- Reaches from a wrist ball to the elbow joint of a hand-set electrode holder.
- Datum: the ball's centre, along the arm.
- Wrist end: the ball's neck has a shoulder at 5.5 mm. Beyond it a knurled spigot, 2.23 mm thick and 5 mm long, is to be pressed in.
- Elbow: its axis crosses the arm at 26 mm. A flat link 5.5 mm wide turns against a side face 2 mm from the arm's centre line.
- An M2 thumb screw holds the link; 5.1 mm of its thread reaches past the link.
- A hose and lead are taped alongside between 16.5 and 22 mm, and must not roll round the arm.
- Worst load: 1 N in any direction at the electrode's tip, up to 50.5 mm beyond the elbow.
- Make four a year; low weight helps the wrist hold.

A square bar gives the link a flat to turn on and stops the taped hose from rolling. Stock 4 mm aluminium bar already has the side face at 2 mm, so the arm is only sawn to length, drilled, reamed and tapped.

It runs from the neck's shoulder at 5.5 mm to 29 mm, which leaves 3 mm beyond the elbow's axis.

The end hole is 2.2 mm wide and 6 mm deep, so the 5 mm spigot bites and doesn't bottom. Its bite is only 2.23 - 2.2 = 0.03 mm, and a drill alone can cut that much too wide. So the hole must be drilled 2.1 mm and reamed to 2.2 mm H7, which the program doesn't mark. The wall beside it is 0.9 mm. The elbow's M2 thread goes right through, so all 4 mm of the bar hold the thumb screw.

That cross hole is the weakest place. With 2 mm of metal left in a 4 mm depth, 1 N at 50.5 mm gives 50.5 / 5.3 = about 10 MPa. The section could be thinner, but the thread and the pressed joint need it.

The part in CadQuery (millimetres):

```python
"""Arm. Square bar, from the wrist ball's neck to the elbow."""

from math import radians, tan
import cadquery as cq

WRIST_NECK_L = 5.5
WRIST_SPIGOT = (2.2, 5)
ARM_W, ARM_L = 4, 26

ARM_END = ARM_L + 3

r = WRIST_SPIGOT[0] / 2
depth = WRIST_SPIGOT[1] + 1
tip = depth + r * tan(radians(31))
spigot_bore = (
    cq.Workplane("XZ", origin=(0, 0, WRIST_NECK_L))
    .polyline([(0, 0), (r, 0), (r, depth), (0, tip)])
    .close()
    .revolve(360, (0, 0), (0, 1))
)

result = (
    cq.Workplane("XY", origin=(0, 0, WRIST_NECK_L))
    .box(ARM_W, ARM_W, ARM_END - WRIST_NECK_L, centered=(True, True, False))
    .cut(spigot_bore)
    .faces(">Y")
    .workplane(origin=(0, ARM_W / 2, ARM_L))
    .hole(2)
)
```
